A parking brake on a hand-guided arm clamps a disc between a plunger above and a jaw below. Please design the top member of the clamp's frame, which joins the brake cylinder to the jaw.

Datum is the plunger's axis. The cylinder stands on top: 95.5 square, with four M8 screws through it on a 72 square, reaching 10 mm past its face. Its 34.7 mm plunger passes down through your part. The jaw hangs on two posts of 27.7 mm diameter, 78 out from the axis and 26 to each side, each held by an M12 bolt from above. On the opposite side a fixed wall stands 54 from the axis. Below is a flat bracket, on which the frame rests when the brake is off.

The spring pushes with 3,800 N. Oil mist, indoors; 240 a year.

The spring lifts the cylinder while the posts hold the frame down 78 mm away, so this piece is a short beam in bending. I make it a flat plate of S235, 15 thick and 96 wide, the width of the cylinder. The worst section runs through the two bolt holes: 3,800 x 78 / ((96 - 27) x 15² / 6) = 115 MPa, about half of yield.

It reaches 96 outward, which covers the posts, and 48 inward, which leaves 6 to the wall. The plunger passes through a 35 mm hole. The cylinder's screws go into M8 threads in the plate itself, so no nuts stick out below, where it must lie flat. The thickness gives all 10 mm of screw a thread.

The outline is laser cut, and the holes are drilled and tapped in a jig. Then the plate is coated, with the M8 threads and the 35 mm hole plugged: a coat of about 0.08 mm would choke the threads and take half of the plunger's gap of 0.15 a side. The seats of the posts and of their bolt heads are masked too, so that the bolts keep their tension.

The part in OpenSCAD (millimetres):

```openscad
// Caliper foot.

$fn = 96;

CLEAR_12 = 13.5;
CALIPER_CYL_SQUARE = 72;  // square of ISO 21287
CALIPER_W = 96;
CALIPER_T = 15;
CALIPER_OUT = 96;
CALIPER_POST_AT = [78, 26];
CALIPER_SHOE_D = 35;
eps = 0.01;

function corners(x, y) = [[-x, -y], [x, -y], [x, y], [-x, y]];

CALIPER_POSTS = [for (side = [-1, 1]) [CALIPER_POST_AT[0], side * CALIPER_POST_AT[1]]];
CALIPER_HOLES = corners(CALIPER_CYL_SQUARE / 2, CALIPER_CYL_SQUARE / 2);

module caliper_plate(thickness) {
    linear_extrude(thickness)
        offset(r = 8) offset(delta = -8)
            translate([-CALIPER_W / 2, -CALIPER_W / 2])
                square([CALIPER_OUT + CALIPER_W / 2, CALIPER_W]);
}

module hole(d) {
    translate([0, 0, -eps])
        cylinder(d = d, h = CALIPER_T + 2 * eps);
}

difference() {
    caliper_plate(CALIPER_T);
    hole(CALIPER_SHOE_D);
    for (p = CALIPER_POSTS)
        translate(p) hole(CLEAR_12);
    for (p = CALIPER_HOLES)
        translate(p) hole(8);
}
```
